- One link of a robot's track, running round tyres 260 mm across and 85 mm wide.
- Datum: link centre, on the line of the pins.
- Neighbouring links hinge at ±26.5 mm on 6 mm steel pins. Each pin has a 12 mm long knurl, 6.26 across, under its head and must stay fast in one link. An E-clip at its other end, toward the hull, keeps it from working out; the pin ends 57.6 mm from the centre.
- The tyre runs 8 mm inside the pin line.
- Every second link carries two guide plates, 27 wide and 4 thick, whose feet lie from 19 to 47.5 mm from the middle. Each is held by one 4.2 × 16 tapping screw, 29 mm from the middle, and must not twist.
- The hull's edge is 60 mm to one side of the centre.
- Load: 580 N pull; 610 N from a wheel on one link.
- Stairs, mud, water.
- 1,600 a year.

With 1,600 a year, all alike, a mould pays. Glass-filled nylon takes the wear and the wet. The link is 108 mm wide, with three knuckles at one end and two at the other. Gaps of 0.5 mm leave room for swelling.

Walls are kept near 3 mm. Pockets 13 mm deep open toward the tyre and leave ribs for it to run on. Three hollow pads, 7 mm high, grip the ground. The mould parts through the pins, the deep walls have at least 1° of draft, and a slide from each side forms the 6.2 mm holes. These turn freely on the pin, while its knurl bites in an outer knuckle.

Each guide plate sits in a recess 2 mm deep, so one screw is enough to stop it turning. All links have the recess, so one mould serves both kinds. Pocket floors in the pads and cheek roots are rounded to 1.5 mm.

The model, in FreeCAD:

```python
"""Track link. Pins along y. A hollow ridge carries the pads on +z, and the tyre runs on its ribs; webs and cheeks reach out to the knuckles."""

import math

import FreeCAD as App
import Part
from FreeCAD import Vector

TYRE_W = 85
LINK_PITCH = 53
LINK_W = 108
LINK_T = 16
LINK_WALL = 3
KNUCKLE_D = 13
PAD_L, PAD_W, PAD_H, PAD_PITCH = 24, 28, 7, 35
LINK_FILLET = LINK_WALL / 2  # inside the pads and at the roots of the cheeks
PIN_HOLE = 6.2
PIN_KNUCKLES = [(-54, -41), (-12, 12), (41, 54)]
FREE_KNUCKLES = [(-40.5, -12.5), (12.5, 40.5)]
TAB_W = 27
TAB_T = 4
TAB_GAP = 1
TAB_SCREW_Y, TAB_FOOT, TAB_RECESS = 29, 10, 2  # the foot lies in a recess of the link, so that it can't turn
Y = Vector(0, 1, 0)
SIDES = (-1, 1)


def block(x, y, z):
    """A box between two values of each coordinate."""
    x, y, z = sorted(x), sorted(y), sorted(z)
    return Part.makeBox(x[1] - x[0], y[1] - y[0], z[1] - z[0], Vector(x[0], y[0], z[0]))


def rod(start, way, d, length):
    return Part.makeCylinder(d / 2, length, Vector(*start), way)


def area(x, y, radius=0):
    """The corners of a rectangle between two values of each coordinate."""
    return [(x[0], y[0], radius), (x[1], y[0], radius), (x[1], y[1], radius), (x[0], y[1], radius)]


def outline(corners, inset, z):
    """A wire round square corners (x, y, radius), which run anticlockwise, moved inwards by the inset."""
    bends = []
    for i, (x, y, radius) in enumerate(corners):
        before, after = corners[i - 1], corners[(i + 1) % len(corners)]
        u = Vector(x - before[0], y - before[1], 0).normalize()
        v = Vector(after[0] - x, after[1] - y, 0).normalize()
        turn = u.cross(v).z  # 1 at an outer corner, -1 at an inner one
        corner = Vector(x, y, z) + (v - u) * (turn * inset)
        bend = radius - turn * inset if radius else 0
        bends.append((bend, corner - u * bend, corner + (v - u) * (bend * (1 - math.sqrt(0.5))), corner + v * bend))
    edges = []
    for (bend, start, middle, end), following in zip(bends, bends[1:] + bends[:1]):
        if bend:
            edges.append(Part.Arc(start, middle, end).toShape())
        edges.append(Part.LineSegment(end, following[1]).toShape())
    return Part.Wire(edges)


def drafted(corners, z, height, taper):
    """A prism from z that narrows by the taper in degrees; a negative height goes down."""
    inset = abs(height) * math.tan(math.radians(taper))
    return Part.makeLoft([outline(corners, 0, z), outline(corners, inset, z + height)], True, True)


def drafted_hollow(mouth, z, depth, radius):
    """The room of a moulded pocket below its mouth, with 1 degree of draft and a floor that is rounded into its walls."""
    room = drafted(mouth, z, -depth, 1)
    return room.makeFillet(radius, [e for e in room.Edges if abs(e.CenterOfMass.z - (z - depth)) < 1e-4])


half, r, w, pads = LINK_PITCH / 2, LINK_T / 2, LINK_WALL, [k * PAD_PITCH for k in (-1, 0, 1)]
knuckles = [(1, span) for span in PIN_KNUCKLES] + [(-1, span) for span in FREE_KNUCKLES]

cheeks = []
for s, (a, b) in knuckles:
    for cheek in ((a, a + w), (b - w, b)):
        cheeks.append((cheek, s * (half + r + 1)))
for cheek in ((-LINK_W / 2, w - LINK_W / 2), (LINK_W / 2 - w, LINK_W / 2)):
    cheeks.append((cheek, r + 0.5 - half))
flanks = {}
for s in SIDES:
    root = s * PAD_L / 2
    flank = []
    for (a, b), tip in sorted(c for c in cheeks if c[1] * s > 0):
        flank += [(root, a, LINK_FILLET), (tip, a, 0), (tip, b, 0), (root, b, LINK_FILLET)]
    flanks[s] = flank[1:-1]  # the outermost cheeks are flush with the ends of the ridge
plan = flanks[1] + flanks[-1][::-1]
link = drafted(plan, 0, r, 1).fuse(drafted(plan, 0, -r, 1)).removeSplitter()

slot = Part.Wire([
    Part.LineSegment(Vector(-half, -LINK_W, -r), Vector(half, -LINK_W, -r)).toShape(),
    Part.Arc(Vector(half, -LINK_W, -r), Vector(half + r, -LINK_W, 0), Vector(half, -LINK_W, r)).toShape(),
    Part.LineSegment(Vector(half, -LINK_W, r), Vector(-half, -LINK_W, r)).toShape(),
    Part.Arc(Vector(-half, -LINK_W, r), Vector(-half - r, -LINK_W, 0), Vector(-half, -LINK_W, -r)).toShape(),
])
link = link.common(Part.Face(slot).extrude(Y * (2 * LINK_W)))

added = [block((r + 0.7 - half, half - r - 0.7), (1 - LINK_W / 2, LINK_W / 2 - 1), (-w / 2, w / 2))]
for s, (a, b) in knuckles:
    added.append(block((0, s * half), (a + 1, b - 1), (-w / 2, w / 2)))
    added.append(rod((s * half, a + 1, 0), Y, KNUCKLE_D, b - a - 2))
for y in pads:
    pad = area((0.2 - PAD_L / 2, PAD_L / 2 - 0.2), (y - PAD_W / 2, y + PAD_W / 2), 3)
    added.append(drafted(pad, r, PAD_H, 2))
for shape in added:
    link = link.fuse(shape)
link = link.removeSplitter()

cuts = []
cup_l, cup_w = PAD_L - 2 * w - 1, PAD_W - 2 * w - 1
slit_l, slit_w = PAD_L + 2 * w, 4
for y in pads:
    cup = area((-cup_l / 2, cup_l / 2), (y - cup_w / 2, y + cup_w / 2), 2)
    slit = area((-slit_l / 2, slit_l / 2), (y - slit_w / 2, y + slit_w / 2))
    for mouth in (cup, slit):
        cuts.append(drafted_hollow(mouth, r + PAD_H, PAD_H, LINK_FILLET))

# core pockets round the bosses of the tab screws
depth = LINK_T - w
boss = Part.makeCone(8.6 / 2, 8.6 / 2 + depth * math.tan(math.radians(1)), depth, Vector(0, TAB_SCREW_Y, -r))
for span in ((1.25, 16.3), (18.8, TAB_SCREW_Y - 1.25), (TAB_SCREW_Y + 1.25, LINK_W / 2 - w)):
    pocket = drafted(area((w - PAD_L / 2, PAD_L / 2 - w), span, 1.2), -r, depth, 1).cut(boss)
    cuts += [pocket, pocket.mirror(Vector(0, 0, 0), Y)]

for s in SIDES:
    cuts.append(block((-TAB_W / 2 - 0.2, TAB_W / 2 + 0.2), (s * (TAB_SCREW_Y - TAB_FOOT - 0.2), s * (TYRE_W / 2 + TAB_GAP + TAB_T + 0.2)), (-r, TAB_RECESS - r)))
    cuts.append(rod((0, s * TAB_SCREW_Y, -r), Vector(0, 0, 1), 3.3, LINK_T - 1.4))
    cuts.append(rod((s * half, -LINK_W / 2, 0), Y, PIN_HOLE, LINK_W))
for shape in cuts:
    link = link.cut(shape)

result = link.removeSplitter()
Part.show(result)
```
